Please design the piece that joins a toy car's rear wheel to its axle. It goes on the axle for good while the gearbox is on the bench. The wheel is fitted last and must come off again with a screwdriver.

Measure from the axle's outer end, outboard positive. The axle is steel, 3 mm across, and stands clear of the gearbox from -10.5 to 0. The wheel's hub has a hexagonal socket from -10 to 9.6, 7.1 mm across flats at its inner end and narrowing outward by 0.52 degrees a side. Beyond it lies a 2 mm floor with a hole for a 2.6 x 8 mm screw for plastics, whose head rests at 11.6.

The motor can put 0.1 N m through the joint at stall, in both directions, and children will stall it often. 120,000 a year.

The joint has to be permanent on one side and removable on the other, so the piece is a hexagonal sleeve: pressed on the axle inside, sliding in the wheel outside.

It is 19.8 mm long and 7 mm across flats at the inner end, and narrows by the socket's own 0.52 degrees. That taper is also the mould's draft. The outer end is chamfered to lead into the wheel.

The inner bore is 2.92 mm, 0.08 under the axle, and 10.2 mm deep, so it uses nearly all the free shaft and stops 0.3 mm short of the gearbox. At 0.1 N m the grip must hold 100 / 1.5 = 67 N at the shaft's surface. Moulded PA6 is tough enough to stay stretched over steel, with 2 mm of wall at the flats, but it relaxes, and damp widens its bore by some 0.02 mm. With 0.06 mm of squeeze left, a long-term modulus of about 500 MPa and 1.85 for the thick ring, it presses with 0.06 / 3 x 500 / 1.85 = 5.4 MPa. Over 88 mm² of contact, at a friction of 0.2, that holds 95 N.

That is too little to spare on a smooth axle: a bore moulded 0.02 mm too wide leaves 63 N, and the sleeve slips at stall. So the axle's designer is asked to roll a straight knurl on it, with 18 ridges, 3.08 mm across, from -9 to -1. It still passes through the gearbox's bearing, which is 3.13 mm at its narrowest, and the sleeve's bore suits it as it is. Moulded too wide and damp, the bore is 2.96 mm, and the ridges reach (3.08 - 2.96) / 2 = 0.06 mm into the nylon. If only half of that bites, they bear on 18 x 8 x 0.03 = 4.3 mm², and 67 N presses there with 16 MPa. Damp PA6 yields at some 40.

From the other end a 2.05 mm pilot, 7.6 mm deep, takes the wheel's screw. Two millimetres of solid nylon separate the holes.

The model, in CadQuery:

```python
"""Wheel driver. It is pressed on the axle's knurl while the gearbox lies on the bench.

Z points outboard, and the axle's outer end is at z = 5.6.
"""

import math
import cadquery as cq

FIT_DRAFT = 0.52
SMALL, LARGE = 2.2, 2.6  # screws for plastics
PILOT = {SMALL: 1.75, LARGE: 2.05}
WHEEL_X = 58
AXLE = 3
AXLE_LENGTH = 30
HEXAGON = 7
HEXAGON_Z = (-4.6, 15.2)
DRIVE_X = 33.6


def bore(d, mouth, end, lead=0.3, draft=0):
    """A hole with a lead-in at its mouth, d across half way down."""
    way, lean = math.copysign(1, end - mouth), abs(end - mouth) / 2 * math.tan(math.radians(draft))
    profile = [(0, mouth), (d / 2 + lean + lead, mouth), (d / 2 + lean, mouth + way * lead), (d / 2 - lean, end), (0, end)]
    return cq.Workplane("XZ").polyline(profile).close().revolve(360, (0, 0), (0, 1))


def pilot(size, mouth, end):
    """The hole in which a screw forms its thread."""
    return bore(PILOT[size], mouth, end, 0.2, FIT_DRAFT)


def across_corners(flats):
    """The diameter over the corners of a hexagon."""
    return 2 * flats / math.sqrt(3)


(low, high), bottom = HEXAGON_Z, DRIVE_X + AXLE_LENGTH - WHEEL_X
tip = HEXAGON - 2 * (high - low) * math.tan(math.radians(FIT_DRAFT))
driver = (
    cq.Workplane("XY", origin=(0, 0, low))
    .polygon(6, across_corners(HEXAGON))
    .workplane(offset=high - 0.8 - low)
    .polygon(6, across_corners(tip + 0.02))
    .workplane(offset=0.8)
    .polygon(6, across_corners(tip - 1))
    .loft(ruled=True)
    .cut(bore(AXLE - 0.08, low, bottom, 0.4))
    .cut(pilot(LARGE, high, bottom + 2))
)

result = driver
```
